The controls of a driverless truck sit on one panel in front of a steel bulkhead, built up on the bench. Positions are from the truck's centre line and the floor.
- Bulkhead threads, M6, with 12 mm spacers between bulkhead and panel: at 822 high, 240 left and right; at 650, 62 left and 194 right; at 1,004, 222 left and 86 right.
- Room: 654 mm wide, 630 to 1,030 high, above two suspension brackets.
- Eleven units, each on two M4 screws. Seven are 84 to 104 mm high and 492 mm wide together; four are 104 high and 368 wide together. Allow 20 mm above and below each for its feet.
- A circuit board, 170 × 70 mm, on eight M3 screws.
- Cables come through bulkhead windows at both sides, 250 to 316 mm out and 774 to 870 high.
- Two motor drives give off heat.
- Fitters change units from the front.
- 200 a year.

The units make two rows, seven below and four with the board above. The band between them, 80 mm high from foot to foot, is the cable lane. It lies level with the bulkhead's windows, so the panel is notched 50 mm deep at both sides there, and cables pass straight into the lane. Fourteen slots of 12 × 5 mm along it take cable ties.

The plate is 604 × 383 mm, 4.76 mm thick, in 5052 aluminium. It spreads the drives' heat and weighs about 2.8 kg, where steel would weigh over 8 kg, so the loaded panel stays near 9 kg for the person who lifts it in. It is left bare, so no paint lies between it and the drives.

Every unit's screw goes into a thread in the plate itself. At 4.76 mm an M4 has nearly seven turns, and a fitter needs no access behind. Laser cutting places all the holes in one run; only the tapping is left.

The part in FreeCAD (millimetres):

```python
"""Electrical panel."""

import math
import FreeCAD as App
import Part
from FreeCAD import Vector


def grid(us, vs): return [(u, v) for u in us for v in vs]


def both(half): return -half, half


def mirrored(points): return [*points, *((-p[0], *p[1:]) for p in reversed(points))]


PLATE = 4.76
CLEAR = {3: 3.4, 4: 4.5, 5: 5.5, 6: 6.6, 8: 9, 10: 11}
PANEL_HALF = 302
PANEL_Z = (632, 1015)
CHANNEL_Z = 822
PANEL_SCREWS = [*grid(both(240), [CHANNEL_Z]), *grid((-62, 194), [650]), *grid((-222, 86), [1004])]
TIE_SLOT, TIE_SLOTS = (12, 5), grid(range(-180, 181, 60), [CHANNEL_Z + z for z in both(8)])
LOW_ROW = 712
HIGH_ROW = 936
UNITS = {"Fuse": (-276, LOW_ROW, 30, 84),
         "Control fuse": (-250, LOW_ROW, 14, 84),
         "Main contactor": (-211, LOW_ROW, 54, 84),
         "Distribution block": (-140, LOW_ROW, 80, 84),
         "Charge contactor": (-26, LOW_ROW, 54, 84),
         "Traction drive": (108, LOW_ROW, 160, 104),
         "Steering drive": (250, LOW_ROW, 100, 104),
         "Converter": (-264, HIGH_ROW, 66, 104),
         "Safety controller": (22, HIGH_ROW, 110, 104),
         "Ethernet switch": (116, HIGH_ROW, 48, 104),
         "Navigation computer": (224, HIGH_ROW, 144, 104)}
BOARD_AT = (-130, HIGH_ROW - 10)
BOARD_HOLES = grid((-80, -27, 27, 80), (-16, 29))


def rounded(points):
    """A polygon whose corners are (u, v, radius)."""
    corners, arcs = [Vector(p[0], 0, p[1]) for p in points], []
    for k, (u, v, radius) in enumerate(points):
        at = corners[k]
        back = (corners[k - 1] - at).normalize()
        on = (corners[(k + 1) % len(points)] - at).normalize()
        half = back.getAngle(on) / 2
        reach = radius / math.tan(half)
        middle = at + (back + on).normalize() * (radius * (1 / math.sin(half) - 1))
        arcs.append((at + back * reach, middle, at + on * reach))
    edges = []
    for (start, middle, end), following in zip(arcs, [*arcs[1:], arcs[0]]):
        edges.append(Part.Arc(start, middle, end).toShape())
        edges.append(Part.LineSegment(end, following[0]).toShape())
    return Part.Face(Part.Wire(edges))


def oblong(us, vs, radius):
    return rounded([(us[0], vs[0], radius), (us[1], vs[0], radius), (us[1], vs[1], radius), (us[0], vs[1], radius)])


def holes(diameter, points):
    return [Part.makeCylinder(diameter / 2, PLATE + 2, Vector(u, -1, v), Vector(0, 1, 0)) for u, v in points]


def shifted(points, u, v):
    return [(a + u, b + v) for a, b in points]


def unit_screws(name):
    """The two foot holes of a unit on the panel."""
    width, height = UNITS[name][2:4]
    across = width / 2 - 8 if width > 40 else 0
    return [(-across, height / 2 + 15), (across, -height / 2 - 15)]


panel = rounded(mirrored([(PANEL_HALF, PANEL_Z[0], 8), (PANEL_HALF, CHANNEL_Z - 40, 6), (252, CHANNEL_Z - 40, 8),
                          (252, CHANNEL_Z + 40, 8), (PANEL_HALF, CHANNEL_Z + 40, 6), (PANEL_HALF, PANEL_Z[1], 8)])).extrude(Vector(0, PLATE, 0))
cuts = holes(CLEAR[6], PANEL_SCREWS)
cuts += holes(4, [p for name, unit in UNITS.items() for p in shifted(unit_screws(name), *unit[:2])])
cuts += holes(3, shifted(BOARD_HOLES, *BOARD_AT))
slot = oblong(both(TIE_SLOT[0] / 2), both(TIE_SLOT[1] / 2), 2).extrude(Vector(0, PLATE, 0))
cuts += [slot.translated(Vector(u, 0, v)) for u, v in TIE_SLOTS]

result = panel.cut(cuts)
Part.show(result)
```
